We need the lower cover of a waterproof servo, 40 × 20 mm in plan. Take heights from its gasket face, x and y from the plan centre. The case above has a pocket 37.6 × 17.6 mm and 1.0 mm deep; the gasket between is 0.85 mm thick and must end up at 0.65 mm whatever the screw torque.

A circuit board centred at x = -8.5, 16.2 mm wide, needs support under its long edges at +3.65, at x = -13.4 and -2.2. The motor at x = 9.75 is 15.4 mm across and its tags reach down to -3.55. At the -x end a rubber strain relief with a 5.6 × 3 mm neck sits at -1.35. It arrives already soldered to the board by its lead, and its inner flange starts 2.2 mm inside the end face.

Four 2 mm screws at (±17.75, ±7.75) seat at -4.45, with 4.4 mm washer heads over 2 × 0.6 mm O-rings. Spray and rain outside. Room below: 10 mm. Yearly need: 20,000.

The gasket rule settles the rim. A spigot of 37.4 × 17.4 mm stands 1.65 mm above the gasket face and bottoms in the 1.0 mm pocket, which leaves 0.65 mm for the rubber. I mould the cover in PA6-GF30, so spigot, posts and glands come from one tool.

The strain relief can't be threaded through a closed hole once its lead is soldered, so its notch is open at the top. It is 5.3 mm wide at the floor, which squeezes the neck by 0.15 mm a side, and the gasket closes it.

Four drafted posts rise 7.8 mm from the floor to the board. The floor is 1.6 mm thick and lies 0.6 mm under the motor's tags. Each screw seat has a 3.4 mm gland, 0.48 mm deep: the 0.6 mm ring is squeezed 20% and the washer head bears on the nylon round it. The head recesses open to the corners.

The part in CadQuery (millimetres):

```python
"""Bottom cover; heights are from the underside of the screw heads, so the gasket face lies at z = 6.35."""

import math

import cadquery as cq

CASE_L, CASE_W, CASE_R = 40, 20, 1.2
BASE_Z, FLOOR_Z = 0.6, 2.2
MIDDLE_Z0 = 7
GASKET_GAP = 0.65
GASKET_W = 1.2
LOWER_RIM_Z = MIDDLE_Z0 - GASKET_GAP
DRAFT = 1
BORE_DRAFT = 0.6
SCREW_X, SCREW_Y = 17.75, 7.75
CORNERS = [(i * SCREW_X, j * SCREW_Y) for i in (-1, 1) for j in (-1, 1)]
CASE_HEAD_H = 1.9
CASE_WASHER_D = 4.4
SCREW_HOLE_D = 2.2
SCREW_GLAND_D = 3.4
SCREW_GLAND_DEPTH = 0.48
POCKET_L = CASE_L - 2 * GASKET_W
POCKET_W = CASE_W - 2 * GASKET_W
SPIGOT_L, SPIGOT_W, LIP_T = POCKET_L - 0.2, POCKET_W - 0.2, 0.85
SPIGOT_Z = 8
SPIGOT_EDGE = 0.1
LEDGE_X, LEDGE_W, LEDGE_Y = (-13.4, -2.2), 1.6, 7.1  # the posts under the board: places along x, width, and a line 0.45 inside their centres
CORNER_BOSS_R = 2
BOARD_Z = 10
LEAD_Z = 5
RELIEF_NECK = (5.6, 3)
RELIEF_SQUEEZE = 0.15


def level(z):
    return cq.Workplane("XY", origin=(0, 0, z))


def corner_notches(radius, z0, z1):
    """Notches round the four case screws, open toward the corners."""
    reach = 4
    return (
        level(z0)
        .rarray(2 * (SCREW_X + reach - radius), 2 * (SCREW_Y + reach - radius), 2, 2)
        .rect(2 * reach, 2 * reach)
        .extrude(z1 - z0)
        .edges("|Z")
        .fillet(radius)
    )


def relief_notch():
    """The notch in the bottom cover's end wall, a little smaller than the strain relief's neck."""
    width, height = RELIEF_NECK[0] - 2 * RELIEF_SQUEEZE, RELIEF_NECK[1] - 2 * RELIEF_SQUEEZE
    z0, z1 = LEAD_Z - height / 2, SPIGOT_Z + 1
    top = width / 2 + (z1 - z0) * math.tan(math.radians(DRAFT))
    return (
        cq.Workplane("YZ", origin=(-SPIGOT_L / 2, 0, 0))
        .polyline([(-width / 2, z0), (width / 2, z0), (top, z1), (-top, z1)])
        .close()
        .extrude(2, both=True)
    )


cover = (
    level(LOWER_RIM_Z)
    .placeSketch(cq.Sketch().rect(CASE_L, CASE_W).vertices().fillet(CASE_R))
    .extrude(BASE_Z - LOWER_RIM_Z, taper=DRAFT)
    .faces("<Z")
    .edges()
    .fillet(0.4)
    .cut(corner_notches(CASE_WASHER_D / 2 + 0.15, 0, CASE_HEAD_H))
)

spigot = (
    level(LOWER_RIM_Z)
    .rect(SPIGOT_L, SPIGOT_W)
    .extrude(SPIGOT_Z - LOWER_RIM_Z)
    .cut(corner_notches(SCREW_HOLE_D / 2 + 0.1, LOWER_RIM_Z, SPIGOT_Z))
)
cover = cover.union(spigot)
cover = cover.faces(">Z").edges().chamfer(SPIGOT_EDGE)  # its top face is the stop that sets the gasket's squeeze

hollow = (
    cq.Sketch()
    .rect(SPIGOT_L - 2 * LIP_T, SPIGOT_W - 2 * LIP_T)
    .push(CORNERS)
    .circle(CORNER_BOSS_R + 0.6, mode="s")
    .reset()
    .clean()
    .vertices()
    .fillet(0.6)
    .reset()
)
cover = cover.cut(level(SPIGOT_Z).placeSketch(hollow).extrude(FLOOR_Z - SPIGOT_Z, taper=BORE_DRAFT))
cover = cover.edges(
    cq.selectors.BoxSelector((-CASE_L, -CASE_W, FLOOR_Z - 0.01), (CASE_L, CASE_W, FLOOR_Z + 0.01))
).fillet(0.45)

posts = (  # posts under the board
    level(FLOOR_Z)
    .pushPoints([(x, side * (LEDGE_Y + 0.45)) for x in LEDGE_X for side in (-1, 1)])
    .rect(LEDGE_W, 1.5)
    .extrude(BOARD_Z - FLOOR_Z, taper=DRAFT)
)
cover = cover.union(posts).cut(relief_notch())

for x, y in CORNERS:
    cover = cover.cut(
        cq.Workplane(
            obj=cq.Solid.makeCone(
                SCREW_HOLE_D / 2 - 0.03,
                SCREW_HOLE_D / 2 + 0.03,
                LOWER_RIM_Z - CASE_HEAD_H,
                cq.Vector(x, y, CASE_HEAD_H),
            )
        )
    )
cover = cover.cut(
    level(CASE_HEAD_H).pushPoints(CORNERS).circle(SCREW_GLAND_D / 2).extrude(SCREW_GLAND_DEPTH)
)

result = cover
```
